Water enters and leaves an ice machine low down at its back. Design the plate that carries these connections and stays in place when the rear panel is taken off. x runs from the cabinet's left side seen from the front, z up from the bin top.

The rear panel lies outside the plate, against the plane y 636, and has a gap from x 1068 to 1266, up to z 128; the plate must close it. The base's rear face is at y 634.5, with fixings at x 1085 and 1245, z 14. A corner post fills the same plane from x 1274.

Through it pass two drain hoses of 26 mm outside diameter at x 1098, z 57 and 107; a 10 mm drip spout at x 1160, z 34.5; and a G3/4 inlet at x 1236, z 66, whose valve is screwed on 22.5 mm to either side. Tightening the hose may put 10 N·m on the valve. 1,500 a year.

Everything here lies in one plane, so a flat plate will do, with no bends. It is 1.5 mm thick, which fills the space between the base's rear face and the rear panel exactly. Drips will run over it, hence 304 stainless. It is cut by laser with all its holes.

The plate measures 212 by 131 mm. It laps the gap in the panel by 8 mm on the left, 6 mm on the right and 7 mm at the top, and stops 2 mm short of the post. Its lower edge is 4 mm above the bin.

The drain holes are 26 mm, so the hoses sit snugly. The spout has 11 mm, and the inlet thread 27 mm. Screw holes are 4.5 mm.

A torque of 10 N·m on the valve puts 220 N on each of its screws, 45 mm apart, or 35 MPa of bearing pressure in the sheet. The two base screws, 160 mm apart, see about 63 N each.

The part in CadQuery (millimetres):

```python
"""Connection plate."""

import cadquery as cq

W = 1321
D = 638
FRAME = 1.5
CLEAR = 4.5
Y1 = D - 2
DECK = 27
INLET = (W - 85, 66)
DRAIN_X = W - 223
DRAIN_Z = (57, 107)
PLATE_X = (1060, 1272)
PLATE_H = 135
TRAY_T = 2
SPOUT_D = 10
SPOUT = (1160, DECK + TRAY_T + SPOUT_D / 2 + 0.5)
HOSE_D = 20
HOSE_WALL = 3

PLATE_SCREWS = [(1085, 14), (1245, 14)]
VALVE_SCREWS = [(INLET[0] - 22.5, INLET[1]), (INLET[0] + 22.5, INLET[1])]

plate = (
    cq.Workplane("XZ", origin=(0, Y1, 0))
    .moveTo(PLATE_X[0], 4)
    .rect(PLATE_X[1] - PLATE_X[0], PLATE_H - 4, centered=False)
    .pushPoints([(DRAIN_X, z) for z in DRAIN_Z])
    .circle((HOSE_D + 2 * HOSE_WALL) / 2)
    .pushPoints([INLET])
    .circle(27 / 2)
    .pushPoints([SPOUT])
    .circle((SPOUT_D + 1) / 2)
    .pushPoints(PLATE_SCREWS + VALVE_SCREWS)
    .circle(CLEAR / 2)
    .extrude(FRAME)
)

result = plate
```
